Two lithium cells keep a robot's encoder counts while the power is off. They sit behind an opening in the side of its connector box and must come out together with the part that closes it.

From the centre of the opening:
- Opening 44 mm wide and 80 mm high, in 2 mm sheet.
- M4 nuts in the box at ±27.5 mm across and ±46 mm up and down.
- A foam gasket lies between, 2 mm thick, to be squeezed to 1.4 mm.
- Inside, a plate clamps the cells (19 g each) by two M3 screws on the upright centre line, at ±32 mm.
- Room on the box's side: 35 mm to left and right, 60 mm up, 80 mm down.
- The motors' 220 V leads run inside the box, which is earthed.
- Dust and oil mist outside. Quantity: 300 a year.

A flat plate does the whole job: it closes the opening and carries the cells on its inner face. I make it of 2 mm DC01 steel, laser-cut and powder-coated. Steel sheet lets self-clinching M3 standoffs be pressed in, so no weld marks the outside. They are of the blind kind, as open threads would let oil mist through the plate.

The plate is 66 by 104 mm with 5 mm corners. It overlaps the opening by 11 mm at the sides and 12 mm above and below, which gives the gasket a broad seat and leaves metal round the four 4.5 mm screw holes.

Nothing on a flat plate stops it at 1.4 mm, and the M4 screws alone could crush the foam nearly flat. So each screw passes through a steel spacer ring 1.4 mm thick, 8 mm outside and 4.5 mm inside, which stops the plate at the right gap. The rings lie in the gasket, and I ask its designer to make the four screw holes 8 mm wide. At least 4 mm of foam stays between each hole and the opening.

Nor would plain screws give the plate a sure path to earth: powder coat and foam part it from the box, and a loose 220 V lead could make it live. So a serrated M4 lock washer goes under each screw head, to bite through the coat, and the screws go in without thread locker. Their threads are greased instead: the nuts are open to the inside of the box, and grease keeps the oil mist out but lets the tightened metal touch. Check the path from plate to box with a meter before the power goes on.

The standoffs go into two 4.2 mm holes at ±32 mm. These are drilled, not lasered, because the clinched grip depends on a round hole of the right size.

The model, in CadQuery, shows the bare plate, without standoffs, spacer rings, lock washers and grease:

```python
"""Battery cover."""

import cadquery as cq


def corners(x, y):
    return [(x, y), (-x, y), (-x, -y), (x, -y)]


CLEARANCE = {3: 3.4, 4: 4.5, 5: 5.5, 6: 6.6, 8: 9, 10: 11, 12: 13.5, 16: 18}
BOX_T = 2
HATCH_W = 66
HATCH_H = 104
HATCH_SCREWS = corners(27.5, 46)
RETAINER_SCREWS = [(0, -32), (0, 32)]
STANDOFF_D = 4.2

cover = (
    cq.Workplane("XY")
    .rect(HATCH_W, HATCH_H)
    .extrude(BOX_T)
    .edges("|Z")
    .fillet(5)
    .faces(">Z")
    .workplane(origin=(0, 0, BOX_T))
    .pushPoints(HATCH_SCREWS)
    .hole(CLEARANCE[4])  # a serrated washer under each head earths the plate, and a ring as thick as the gasket gap stops it
    .faces(">Z")
    .workplane(origin=(0, 0, BOX_T))
    .pushPoints(RETAINER_SCREWS)
    .hole(STANDOFF_D)  # for blind self-clinching standoffs
)

result = cover
```
